This shaft turns the hook that keeps a glass lifter's tilt frame upright. Positions run along the shaft from the middle of the lift bar, right being positive.

It turns in two PTFE-lined bushes, 20 mm bore and 10 mm long, that fill the side bars from 58 to 68 mm on each side. The hook is 25 mm wide, sits at 0 and has a 20 mm bore. A 6 mm spring pin, 30 mm long, locks it to the shaft; its hole points forward and 30 degrees below level. The hook pulls the shaft with 4.1 kN, downward and 32 degrees back from plumb.

At +135 mm an M12 rod hangs from the shaft, with a ball knob 96 mm below the axis. The operator pulls it by about 80 N to swing the hook 25 degrees. The shaft goes in from the right. Nothing may project on the left. We build 120 lifters a year, with one shaft each.

Bending between the bushes sizes the shaft. Half of 4.1 kN acts at 63 mm, less a quarter of the hook's width: 2.05 kN x 56.75 mm = 116 N m. The pin's hole lies almost square to the pull, so it runs along the neutral axis and costs little. The stress is about 155 MPa, which bright C45 bar carries.

The shaft is turned to 19.92 mm for the bushes, with a centre hole in the left end for the tailstock, and ends at -67.5 mm, 0.5 mm inside the left bar's outer face. From 68.3 mm outward it steps up to 25 mm. This shoulder stops it against the right bar with 0.3 mm to spare, and gives the M12 rod 16.5 mm of thread, which 20 mm could not hold with a drill point below it. The outer end, at 149 mm, is rounded to 6 mm because hands pass it.

The 0.3 mm of play at the shoulder lets the shaft slide to the left. An end flush with the left bar would then stand 0.3 mm proud, where nothing may project. Cut back by 0.5 mm, it stays at least 0.2 mm inside.

The model, in CadQuery:

```python
"""Latch shaft. Z runs along it to the right, from the middle of the lift bar; X points up and Y forward."""

import math
import cadquery as cq

M12 = (12, 1.75)
CENTRE_HOLE = 5  # for the tailstock
BAR_W = 136
LATCH_D = 20
LATCH_GRIP_D = 25
LATCH_END = 149
LATCH_END_R = 6
LATCH_ROD_X = 135
HOOK_PIN_ANGLE = 120


def tapped(thread, thread_depth, depth):
    """A tapped hole with its drill point, running along +X from the origin."""
    core = round((thread[0] - thread[1]) * 20) / 20
    return (
        cq.Workplane("XZ")
        .polyline([
            (0, 0),
            (0, thread[0] / 2),
            (thread_depth, thread[0] / 2),
            (thread_depth, core / 2),
            (depth, core / 2),
            (depth + 0.3 * core, 0),
        ])
        .close()
        .revolve(360, (0, 0, 0), (1, 0, 0))
    )


def polar(r, angle):
    return r * math.cos(math.radians(angle)), r * math.sin(math.radians(angle))


r, grip, shoulder = LATCH_D / 2 - 0.04, LATCH_GRIP_D / 2, BAR_W / 2 + 0.3
left = 0.5 - BAR_W / 2  # inside its bar even when the shoulder's play is taken up

shaft = (
    cq.Workplane("XZ")
    .polyline([
        (0, left + CENTRE_HOLE / 2),
        (CENTRE_HOLE / 2, left),
        (r - 1, left),
        (r, left + 1),
        (r, shoulder),
        (grip, shoulder),
        (grip, LATCH_END),
        (0, LATCH_END),
    ])
    .close()
    .revolve(360, (0, 0, 0), (0, 1, 0))
    .faces(">Z")
    .edges()
    .fillet(LATCH_END_R)
)

hook_pin_hole = (
    cq.Workplane(cq.Plane(origin=(0, 0, 0), xDir=(0, 0, 1), normal=(*polar(1, HOOK_PIN_ANGLE), 0)))
    .circle(6 / 2)
    .extrude(LATCH_D / 2 + 2, both=True)
)
rod_hole = tapped(M12, 16.5, 19.5).translate((-grip, 0, LATCH_ROD_X))

result = shaft.cut(hook_pin_hole).cut(rod_hole)
```
